Leads leave the open inner end of a drone's arm tube and enter the dry space with the electrics. Something must close the tube there and anchor the leads.

- Tube: 75 mm bore, horizontal, edge free of burrs.
- Through it, in one level row: a 6 mm shock cord in the middle; on each side two 8 mm power leads, then one 3 mm signal lead; and one more 3 mm lead at one end of the row.
- The loom arrives finished, with lugs and plugs larger than the leads.
- The cord pulls into the tube, away from the electrics, with 30 N.
- Water running along the tube must stay out of the electrics.
- Outdoor temperatures, rain, vibration.
- 240 a year.

The plugs are already on, so no lead can be threaded through a closed hole. The part has to open and be laid round the loom.

It is a disc of 8 mm EPDM sheet, a rubber that stands weather and water, and laser cutting makes it without a mould. One 0.6 mm slit runs from the farthest hole through all the others and out at the rim, so a single cut opens every hole.

The disc is 77 mm across in a 75 mm bore. The tube squeezes it, which shuts the slit, grips the leads and holds the disc against the cord. The holes match the leads: 6 mm in the middle, 8 mm at 9 and 19 mm to each side, 3 mm at 26.5 mm, and the odd one at 31.5 mm. That leaves 2 mm of rubber between neighbours. The disc alone does not hold the cord: stretched by a third, a 6 mm cord is only about 5.2 mm thick and can slip through its 6 mm hole. So the cord gets a stop that bears on the disc's dry side. A knot is too wide: the power leads beside the cord leave 10 mm between them, and two strands of cord already take 12 mm. Before the disc is fitted, the cord's end is folded back on itself, one strand above the other, and bound with two cable ties drawn tight, their locks on top. With ties 1.3 mm thick this stop is 8.6 mm wide and, without the locks, 14.6 mm tall: it fits between the leads and cannot follow the cord through its hole. Grip and tightness need a test with a wet loom and the cord at its 30 N.

The part in FreeCAD (millimetres):

```python
"""Bung. Anchors the leads in the tube's root and keeps water from the electrics. It opens along its slit and is laid round the finished loom; the middle hole takes the cord."""

import FreeCAD as App
import Part
from FreeCAD import Vector

POWER_D = 8
SIGNAL_D = 3
CORD_D = 6  # its end, folded back and bound with two cable ties, bears on the dry side
MINUS_Y = 4
PLUS_Y = 12
SIGNAL_Y = 17.5
BUNG_D, BUNG_T, BUNG_SLIT = 77, 8, 0.6  # squeezed by its tube, it closes on the leads
BUNG_ROW, BUNG_SWITCH = {MINUS_Y: 9, PLUS_Y: 19, SIGNAL_Y: 26.5}, 31.5  # in the bung the row spreads

holes = [(0, CORD_D)]
for y, d in zip(BUNG_ROW.values(), (POWER_D, POWER_D, SIGNAL_D)):
    holes += [(-y, d), (y, d)]
holes.append((BUNG_SWITCH, SIGNAL_D))

bung = Part.makeCylinder(BUNG_D / 2, BUNG_T)
for x, d in holes:
    bung = bung.cut(Part.makeCylinder(d / 2, BUNG_T + 2, Vector(x, 0, -1)))
slit = Part.makeBox(BUNG_D, BUNG_SLIT, BUNG_T + 2, Vector(-BUNG_ROW[SIGNAL_Y], -BUNG_SLIT / 2, -1))
bung = bung.cut(slit)

result = bung
Part.show(result)
```
